A robot's forearm has a main tube below and this stay 38 mm above it, which together resist bending. From the elbow's axis, the stay enters a 12.1 mm blind hole between 11 and 24 mm, where an M3 screw comes in from each side at 17.5 mm, and is gripped by a 12 mm split clamp from 241 to 251 mm. A jolted payload puts 740 N along it, pushing or pulling; a camera lead is tied to it, weight on the arm counts, and 220 are needed a year for outdoor use.

Both seats are for 12 mm round stock, so the questions are the wall and the material. I take 12 x 6 mm tube of 6061, sawn to 240 mm and anodised. Its 3 mm wall gives each M3 screw a full diameter of thread. It weighs about 55 g, where solid bar would weigh 73.

The weakest section is at the cross hole, with about 67 mm² left, so 740 N gives 11 MPa. Each screw presses on its 3 x 3 mm of wall with about 41 MPa. Between its seats the tube is 217 mm long and would buckle only near 14 kN.

One cross hole, tapped M3 through both walls in a jig, is all the machining. The front end stays plain, because the clamp holds it anywhere along its length and takes up the tolerance of the sawn cut.

CAD program (build123d, mm):

```python
"""Forearm stay."""

from math import cos, radians, sin
from build123d import *

BLOCK_FRONT = 24
STAY_D = 12
TUBE_SCREW_U = 17.5
STRAP_U = 241
STRAP_T = 10
Z = Vector(0, 0, 1)
CUT = Mode.SUBTRACT


def polar(r, angle, centre=(0, 0)):
    return (centre[0] + r * cos(radians(angle)), centre[1] + r * sin(radians(angle)))


def at(x, y, z, way=Z):
    """A place whose z points out of the work, as a screw's does."""
    return Plane((x, y, z), z_dir=way).location


def radial(d, z, angles):
    return [at(*polar(d / 2, a), z, (*polar(1, a), 0)) for a in angles]


def spun(*points):
    """A solid of revolution about z through (diameter, z) points."""
    return Solid.revolve(Face(Wire.make_polygon([(d / 2, 0, z) for d, z in points])), 360, Axis.Z)


def steps(start, runs, lead, inside=False):
    """(diameter, z) points of a stepped outside or bore from start through (diameter, end) runs, with a lead-in on each edge."""
    points, way = [], 1 if inside else -1
    for k, (d, end) in enumerate(runs):
        before = runs[k - 1][0] if k else d + 4 * way
        after = runs[k + 1][0] if k + 1 < len(runs) else d + 4 * way
        for other, z, along in ((before, start, 1), (after, end, -1)):
            edge = [(d + 2 * lead * way, z), (d, z + lead * along)][::along]
            points += edge if d and lead and (other - d) * way >= 3 * lead else [(d, z)]
        start = end
    return points


def turn(start, outside, bore=None, lead=0.3):
    """Revolves a stepped piece: outside and bore are (diameter, end) runs from start; a bore of 0 is solid."""
    profile = steps(start, outside, lead) + steps(start, bore or [(0, outside[-1][1])], lead, True)[::-1]
    revolve(Face(Wire.make_polygon([(d / 2, 0, z) for d, z in profile])), Axis.Z)


def sink(places, *profile):
    with Locations(*places):
        add(spun((0, 0), *profile), mode=CUT)


def drilled(places, d, depth, point=False):
    sink(places, (d, 0), (d, -depth), (0, -depth - 0.3 * d * point))


with BuildPart() as p:
    turn(BLOCK_FRONT - 13, [(STAY_D, STRAP_U + STRAP_T)], [(6, STRAP_U + STRAP_T)], 0)
    drilled(radial(STAY_D, TUBE_SCREW_U, [90]), 3, STAY_D)

result = p.part
```
